- Purpose: keep up to 10 bar inside an air cylinder where its piston rod comes out, and keep dirt from going in. There is room for one ring only.
- Datum: outer face of the end cap (z = 0), inward positive.
- Rod: 11.96 mm, ground, sliding 20 mm at up to 500 mm/s.
- Cap: opening 14.5 mm from z = 0 to 1, then a seat 17 mm across.
- A bush closes the seat at z = 5. It is pressed in afterwards, so the ring enters from that side.
- A moving plate comes to 6 mm in front of the cap.
- Greased at assembly; filtered air, indoor dust.
- Two-part mould; 5,000 a year.

One polyurethane ring does both jobs: a wiper in front and a U-shaped seal behind. Polyurethane suits a lip that rubs on a moving rod and must also spring back after being pushed into place.

The wiper is moulded to 11.5 mm inside and stands 0.2 mm out of the cap, so scraped dirt falls outside. The heel is 16.7 mm across. It rests on the ledge around the 14.5 mm opening, which takes the air's thrust, and stands clear of the rod so that only lips rub.

Behind it the inner lip is moulded to 11.4 mm and the outer to 17.6 mm. Air enters the groove between them and presses one onto the rod and the other onto the seat. They trail as the ring is pushed in, so they fold rather than catch. They end at z = 4.6, which leaves 0.4 mm before the bush.

The gate is at the heel, away from the sealing edges. The soft lips strip off a plain core.

CAD program (FreeCAD, mm):

```python
"""Rod seal. Wiper in front, U-cup behind; it goes in wiper first, with its lips trailing. z = 0 is the front cap's face."""

import FreeCAD as App
import Part
from FreeCAD import Vector

ROD_NOMINAL = 12
EDGE_BREAK = 0.3
SEAL_GROOVE_D = 17
SEAL_GROOVE_START = 1
WIPER_TIP, WIPER_TIP_R, WIPER_ROOT_R = -0.2, 6.6, 7.1
WIPER_SQUEEZE = 0.25
LIP_THICKNESS = 0.8
LIP_SQUEEZE = 0.3  # of each lip: together 19% of the section
SEAL_RELIEF = 0.15  # the heel stands clear of rod and groove
SEAL_HEEL_END, SEAL_END = 2.7, 4.6
SEAL_LIP_EDGE = SEAL_END - EDGE_BREAK


def turned(points):
    """A solid of revolution about Z from its half section, given as (radius, z)."""
    corners = [Vector(r, 0, z) for r, z in points]
    face = Part.Face(Part.makePolygon(corners + corners[:1]))
    return face.revolve(Vector(0, 0, 0), Vector(0, 0, 1), 360)


rod, groove = ROD_NOMINAL / 2, SEAL_GROOVE_D / 2
inner, outer, middle = rod - LIP_SQUEEZE, groove + LIP_SQUEEZE, (rod + groove) / 2
seal = turned([(rod - WIPER_SQUEEZE, WIPER_TIP), (WIPER_TIP_R, WIPER_TIP), (WIPER_ROOT_R, SEAL_GROOVE_START / 2), (WIPER_ROOT_R, SEAL_GROOVE_START),  # wiper
               (groove - SEAL_RELIEF, SEAL_GROOVE_START), (groove - SEAL_RELIEF, SEAL_HEEL_END),  # heel
               (outer, SEAL_LIP_EDGE), (outer - EDGE_BREAK, SEAL_END), (outer - LIP_THICKNESS, SEAL_END),  # outer lip
               (middle + EDGE_BREAK, SEAL_HEEL_END), (middle - EDGE_BREAK, SEAL_HEEL_END),  # the pressure gets in here
               (inner + LIP_THICKNESS, SEAL_END), (inner + EDGE_BREAK, SEAL_END), (inner, SEAL_LIP_EDGE),  # inner lip
               (rod + SEAL_RELIEF, SEAL_HEEL_END), (rod + SEAL_RELIEF, SEAL_GROOVE_START)])

result = seal
Part.show(result)
```
